- Joins a forked aluminium link to the lug of a front derailleur's body. It turns with the fork.
- Quantity: 60,000 a year.
- Datum: spot face on the fork's rear cheek, 6 mm across; depths run forward.
- Fork: 4.0 mm bores through the rear cheek (0 to 4.0 mm) and the front cheek (17.6 to 20.8 mm). The front bore opens in a 90° countersink, 5 mm wide at the face.
- Lug between the cheeks: two dry polymer bushes with 4.0 mm bores, at 4.1 to 8.1 mm and 13.6 to 17.6 mm.
- Load: the shift cable pulls behind the fork with up to 300 N and twists it. That puts about 900 N on the rear bush.
- The pin must stay tight in both cheeks, and nothing may stand out at the front.
- Outdoors, unlubricated.

Because the cable pulls behind the fork, a loose pin would let the whole link rock. I therefore fix it in both cheeks. It is headed from cold-drawn stainless 304 and passivated, to run wet and dry.

At the rear, a knurled band 3 mm long and 4.08 mm across presses into the 4.0 mm bore. That cheek takes the cable's twist. The 5.6 mm head sits in the spot face.

The shank is 3.95 mm, so it passes the bushes with 0.05 mm of play. Bending decides: 900 N acts 2.1 mm from the rear cheek on a 13.6 mm span, which gives about 1,600 N mm, or 1,600 / 6.05 = 264 MPa. The drawn wire yields at 450 MPa.

The front end is riveted after fitting. This swells the last length to fill the 4.0 mm bore and spreads the tip to 5 mm in the countersink, flush with the cheek. The pin can then leave neither way.

The model, in CadQuery:

```python
"""Outer body pin."""

import cadquery as cq

BORE, PIN, PIN_HEAD, PIN_HEAD_H = 4, 3.95, 5.6, 1
BAND, BAND_L = 4.08, 3  # knurled band under the head of a body pin
FORK_PIN = (-2, 18.8)
FORK_SET = 5
FLANGE = 0.75
END_PLAY = 0.06
THRUST = FLANGE + END_PLAY
LUG_FRONT = 2
HEAD_ROUND = 0.6

cheek = LUG_FRONT - THRUST - FORK_PIN[1]
length = FORK_PIN[1] - FORK_PIN[0]

result = (
    cq.Workplane("XZ")
    # dimpled head
    .moveTo(0, PIN_HEAD_H - 0.3)
    .lineTo(1.3, PIN_HEAD_H)
    .lineTo(PIN_HEAD / 2 - HEAD_ROUND, PIN_HEAD_H)
    .tangentArcPoint((PIN_HEAD / 2, PIN_HEAD_H - HEAD_ROUND), relative=False)
    .lineTo(PIN_HEAD / 2, 0)
    # knurled band and shank
    .lineTo(BAND / 2, 0)
    .lineTo(BAND / 2, -BAND_L)
    .lineTo(PIN / 2, -BAND_L - 0.3)
    .lineTo(PIN / 2, cheek)
    .lineTo(BORE / 2, cheek - 0.3)
    # end that is spun flush into a countersink
    .lineTo(BORE / 2, (FORK_SET - BORE) / 2 - length)
    .lineTo(FORK_SET / 2, -length)
    .lineTo(0.6, -length)
    .lineTo(0, 0.25 - length)
    .close()
    .revolve(360, (0, 0, 0), (0, 1, 0))
)
```
